- Tail of a pipe crawler: carries four rear axles, tensions the drive belts and anchors the tether.
- Datum: centre line and the plane of the rear axles.
- Axles: 2.98 mm pins, one a side, 22 mm off centre. Bearings stop 5.5 mm either side of each axle's middle; 20 mm tyres start there too. Wheels enter from up to 2 mm further out.
- It slides on a 25 mm square tube with 2 mm walls that ends 5.5 mm ahead, with M2 threads right (seen from the nose) and bottom 8.5 mm ahead. Belts pull forward with 40 N; adjustment ±0.8 mm.
- The front frame ends 28.8 mm ahead. From it a motor's leads run into each arm, about 22 mm off centre, and turn into a 16 × 17 mm port in the tube, centred 20 mm ahead.
- A 19 × 14.5 mm sensor board is taped on the top arm, 30.2 mm above centre and centred 15.5 mm ahead. Its wires enter the tube between the two frames.
- A 20 × 1 mm circuit board ends 4.5 mm ahead. Its 9 × 5 mm tether plug goes in from behind, centred 2.9 mm above the centre line.
- Tether clamp, sharing a 6.4 × 1.25 mm wire channel: 17.5 mm wide, 4 to 10 mm behind, underside 1 mm below centre, M2 screws at ±5.75 mm. Pull 60 N.
- Five yearly.

Four arms, a tail plate and a clamp shelf in one piece suit powder printing: PA12 needs no tool for five, and the rooms for wheels and leads come free. Only the axle seats are reamed, their bosses faced and the wires' channel milled.

Beside the wheels each arm is 10 mm wide, 0.5 mm clear of the tyres, with bosses out to 5.5 mm for the inner rings. The wheel rooms are stretched 1.5 mm outward so that the wheels can go in.

The tail plate is 7 mm thick and holds two M2 inserts. Set screws in them push on the tube's end and tension the belts; screws through slots with 1.6 mm of travel then lock the frame to the tube.

A 15 × 12 mm window passes the plug. From behind, the shelf leaves 9.5 mm of its height free, too low for most fingertips, so a blunt stick pushes the plug home. Behind its lower edge stands the shelf, 5 mm thick under the clamp's face, with the lower half of the wires' channel and two more inserts. The channel's rib is 0.1 mm high, about one layer of powder, so printing can't be relied on to form it: the model leaves 0.3 mm of stock on the channel's floor, which buries the rib. The channel is then milled 0.625 mm deep, and 0.525 mm over the rib, which crosses its middle and is 0.6 mm wide. The top arm ends flush with the channel's front, so this takes a slim 2 mm cutter that reaches 32 mm down.

The model, in build123d:

```python
"""Rear frame. The origin is on the centre line, 42 mm ahead of the rear axles; the nose points to -y, the top to +z, and right, seen from the nose, is +x.
The core is the square tube, and the controller is the circuit board."""

import math
from functools import cache
from build123d import *

WHEEL_D = 20
OFFSET = 22  # centre line to each axle
AXLE_D = 3
SLIP = 0.1  # margin for picking edges by their place
LEAD_IN, SEAT_LEAD_IN, CORE_LEAD_IN = 0.3, 0.15, 0.8
POCKET_R = 1  # corners of the clamp's shelf
M2 = 2
M2_CLEAR = 2.4
M2_HEAD_ROOM = 4.4
BELT_PITCH = 2
BELT_TEETH = 102
PULLEY_TEETH = 18
WHEELBASE = (BELT_TEETH - PULLEY_TEETH) * BELT_PITCH / 2
REAR = WHEELBASE / 2
PLAIN_IN = 5.5
BEARING_INNER_D = 4
CORE = 25
CORE_WALL = 2
CORE_REAR = 36.5
SKIN = CORE / 2
SEAT_SIDES, CORE_PLAY, BORE_PLAY = (1, 2), 0.6, 0.4
GUIDE = SKIN - CORE_WALL - BORE_PLAY
UNIT_W, LUG_W, UNIT_EDGE = 13, 10, 0.8
UNIT_TOP = 30.2
BAY_TOP = 27
FOOT_W = 21
FOOT_TOP = 15.5
PLATE = 22
ROOM = 8.9
INSERT_L, INSERT_WALL = 3, 0.5
WHEEL_ROOM_R = WHEEL_D / 2 + 0.5
SEAM, SEAM_INNER, SEAM_STEP, WIRE_NOTCH_Y = 14, 15.2, 19.5, 16
RAMP_FROM, RAMP_TO, TAIL_Y, TAIL_R, REAR_FOOT_END = 21, 29, 46, 3, 33
WHEEL_LIFT = 1.5  # the wheels' rooms run this far outward, so that the wheels can go in
TAIL_PLATE_Y, RAIL_Y, RAIL_H, FUNNEL_H = 39, 32.5, 7, 4.5
LEAD_ROOM_W, LEAD_ROOM_Y, LEAD_ROOM_TOP, HOLLOW_W, HOLLOW_Y = 9.4, 29, 25, 6, 38
TENSION_TRAVEL, JACK_Z, JACK_L = 1.6, SKIN - CORE_WALL / 2, 8  # two set screws push on the core's end and tension the belts
JACK_Y = CORE_REAR + JACK_L
LOCK_Y = 33.5
LOCK_SEAT = 15.5
WINDOW_W, WINDOW = 15, (-3.5, 8.5)  # the tether's plug passes through the tail
CLAMP_Z = -1
CLAMP_END = 52
CLAMP_W = 17.5
SHELF_T = 5
CLAMP_Y = (TAIL_Y + CLAMP_END) / 2
CLAMP_SCREW_X = 5.75
CHANNEL_W = 6.4
CHANNEL_H = 1.25
RIB_H = 0.1
RIB_R = 0.5
MILL_STOCK = 0.3  # printed on the channel's floor, and milled off to leave the rib
BOARD_W = 20
BOARD_T = 1
BOARD_REAR = 37.5
BOARD_PLAY = 0.3
BOARD_SLOT = BOARD_T + BOARD_PLAY
SIDES = [Rot(0, 90 * k, 0) for k in range(4)]
UP = (Align.CENTER, Align.CENTER, Align.MIN)


def across(y):
    """The cross-section plane at y; it faces the nose."""
    return Plane.XZ.offset(-y)


def bar(width, y0, y1, z0, z1, x=0, mode=Mode.ADD):
    """A block that runs along the robot."""
    with Locations((x, (y0 + y1) / 2, (z0 + z1) / 2)):
        Box(width, y1 - y0, z1 - z0, mode=mode)


def disc(d, z0, z1, mode=Mode.ADD):
    with Locations((0, 0, z0)):
        Cylinder(d / 2, z1 - z0, align=UP, mode=mode)


def turned(*corners):
    """A solid of revolution about z from (radius, z) corners."""
    with BuildPart() as body:
        with BuildSketch(Plane.XZ):
            Polygon(*corners, align=None)
        revolve(axis=Axis.Z)
    return body.part


def on_axle(y, hand):
    """Puts a piece's z along the axle at y, from the mid-plane toward +x (hand 1) or -x (hand -1)."""
    return Pos(0, y, OFFSET) * Rot(0, 90 * hand, 0)


def square(side, radius, y0, y1):
    with BuildPart() as body:
        with BuildSketch(across(y1)):
            RectangleRounded(side, side, radius)
        extrude(amount=y1 - y0)
    return body.part


def axle_boss(y, left, right):
    """A boss whose spot-faced ends only the inner rings touch, and the reamed seat through it."""
    r, lip = AXLE_D / 2, SEAT_LEAD_IN
    with Locations(on_axle(y, 1)):
        disc(BEARING_INNER_D + lip, -left, right)
        add(turned((0, -left), (r + lip, -left), (r, lip - left), (r, right - lip), (r + lip, right), (0, right)), mode=Mode.SUBTRACT)


def over_core(k):
    """How far a frame's inner face lies from the centre line on side k."""
    return SKIN if k in SEAT_SIDES else SKIN + CORE_PLAY


def core_lead_in(y, k):
    """Bevels the edge of a foot that meets the core's end."""
    with Locations((0, y, over_core(k))):
        Box(CORE, CORE_LEAD_IN * math.sqrt(2), CORE_LEAD_IN * math.sqrt(2), rotation=(45, 0, 0), mode=Mode.SUBTRACT)


def board_slot(y0, y1, mouth):
    """The slot for the controller's edges, with a funnel at its mouth."""
    bar(BOARD_W + BOARD_PLAY, y0, y1, -BOARD_SLOT / 2, BOARD_SLOT / 2, mode=Mode.SUBTRACT)
    with Locations((0, mouth, 0)):
        Box(CORE - 2 * CORE_WALL, FUNNEL_H / math.sqrt(2), FUNNEL_H / math.sqrt(2), rotation=(45, 0, 0), mode=Mode.SUBTRACT)


def channel(way, ribs):
    """The upper (way 1) or lower half of the tether's channel: flared at both ends, with ribs at these distances from its middle."""
    half, floor = (CLAMP_END - TAIL_Y) / 2, CHANNEL_H / 2
    with BuildPart() as room:
        with BuildSketch(Plane.YZ):
            side = [(half, 0), (half, way * (floor + CORE_LEAD_IN)), (half - CORE_LEAD_IN, way * floor)]
            Polygon(*side, *[(-y, z) for y, z in reversed(side)], align=None)
            with Locations(*[(y, way * (floor - RIB_H + RIB_R)) for y in ribs]):
                Circle(RIB_R, mode=Mode.SUBTRACT)
        extrude(amount=CHANNEL_W / 2, both=True)
    return Pos(0, CLAMP_Y, CLAMP_Z) * room.part


def rear_arm(k):
    inner, middle = over_core(k), ((RAMP_FROM + RAMP_TO) / 2, (BAY_TOP + UNIT_TOP) / 2)
    with BuildPart() as arm:
        with BuildSketch(Plane.YZ) as outline:
            with BuildLine():
                Polyline((RAMP_FROM, BAY_TOP), (SEAM, BAY_TOP), (SEAM, SEAM_STEP), (SEAM_INNER, SEAM_STEP), (SEAM_INNER, inner), (TAIL_PLATE_Y, inner),
                         (TAIL_PLATE_Y, PLATE / 2), (TAIL_Y, PLATE / 2), (TAIL_Y, UNIT_TOP), (RAMP_TO, UNIT_TOP))
                TangentArc((RAMP_FROM, BAY_TOP), middle, tangent=(1, 0))
                TangentArc((RAMP_TO, UNIT_TOP), middle, tangent=(-1, 0))
            make_face()
            fillet(outline.vertices().group_by(Axis.X)[-1].sort_by(Axis.Y)[-1], TAIL_R)
        extrude(amount=UNIT_W / 2, both=True)
        fillet([e for e in arm.edges() if abs(e.center().X) > LUG_W / 2 and (e.center().Z > BAY_TOP - SLIP or e.center().Y > TAIL_Y - SLIP)], UNIT_EDGE)
        bar(FOOT_W, SEAM_INNER, REAR_FOOT_END, inner, FOOT_TOP)
        core_lead_in(SEAM_INNER, k)
        for hand in (1, -1):
            with BuildSketch(Plane.YZ.offset(hand * LUG_W / 2)):
                with Locations((REAR, OFFSET + WHEEL_LIFT / 2)):
                    SlotCenterToCenter(WHEEL_LIFT, 2 * WHEEL_ROOM_R, rotation=90)
            extrude(amount=hand * FOOT_W, mode=Mode.SUBTRACT)
            bar(LUG_W, TAIL_PLATE_Y, TAIL_Y, 0, UNIT_TOP, x=hand * LUG_W, mode=Mode.SUBTRACT)
        axle_boss(REAR, PLAIN_IN, PLAIN_IN)
        bar(LEAD_ROOM_W, SEAM, LEAD_ROOM_Y, inner, LEAD_ROOM_TOP, mode=Mode.SUBTRACT)
        bar(HOLLOW_W, LEAD_ROOM_Y, HOLLOW_Y, LOCK_SEAT, LEAD_ROOM_TOP, mode=Mode.SUBTRACT)
        if k in SEAT_SIDES:
            for d, z in ((M2_CLEAR, SKIN), (M2_HEAD_ROOM, LOCK_SEAT)):
                with BuildSketch(Plane.XY.offset(z)):
                    with Locations((0, LOCK_Y)):
                        SlotCenterToCenter(TENSION_TRAVEL, d, rotation=90)
                extrude(amount=UNIT_TOP - SKIN, mode=Mode.SUBTRACT)
    return arm.part


@cache
def make_rear_frame():
    arms = [side * rear_arm(k) for k, side in enumerate(SIDES)]
    with BuildPart() as frame:
        add(square(PLATE, UNIT_EDGE, TAIL_PLATE_Y, TAIL_Y))
        # Rails that take the controller's rear corners
        for hand in (1, -1):
            bar(GUIDE - ROOM, RAIL_Y, TAIL_PLATE_Y, -RAIL_H / 2, RAIL_H / 2, x=hand * (GUIDE + ROOM) / 2)
        chamfer([e for e in frame.edges().group_by(Axis.Y)[0] if abs(e.center().X) > GUIDE - SLIP], 2 * LEAD_IN)
        board_slot(RAIL_Y, BOARD_REAR + TENSION_TRAVEL / 2, RAIL_Y)
        add(arms)
        with Locations(across(TAIL_Y)), Locations((0, JACK_Z), (0, -JACK_Z)):
            disc(M2 + 2 * INSERT_WALL, 0, TAIL_Y - JACK_Y + INSERT_L, Mode.SUBTRACT)
            disc(M2_CLEAR, 0, TAIL_Y - TAIL_PLATE_Y, Mode.SUBTRACT)
        bar(FOOT_W, SEAM, WIRE_NOTCH_Y, FOOT_TOP, LEAD_ROOM_TOP, mode=Mode.SUBTRACT)  # the sensor's wires pass under the top arm's lip
        # The tether's window, and the shelf that it is clamped on
        bar(WINDOW_W, TAIL_PLATE_Y, TAIL_Y, *WINDOW, mode=Mode.SUBTRACT)
        bar(CLAMP_W, TAIL_Y - 1, CLAMP_END, CLAMP_Z - SHELF_T, WINDOW[0])
        bar(CLAMP_W, TAIL_Y, CLAMP_END, WINDOW[0], CLAMP_Z)
        fillet(frame.edges().filter_by(Axis.Z).group_by(Axis.Y)[-1], POCKET_R)
        add(channel(-1, [0]), mode=Mode.SUBTRACT)
        bar(CHANNEL_W, TAIL_Y + CORE_LEAD_IN, CLAMP_END - CORE_LEAD_IN, CLAMP_Z - CHANNEL_H, CLAMP_Z - CHANNEL_H / 2 + MILL_STOCK)  # buries the rib until the channel is milled
        with Locations((CLAMP_SCREW_X, CLAMP_Y, CLAMP_Z), (-CLAMP_SCREW_X, CLAMP_Y, CLAMP_Z)):
            disc(M2 + 2 * INSERT_WALL, -INSERT_L - 1, 0, Mode.SUBTRACT)
    return frame.part


result = make_rear_frame()
```
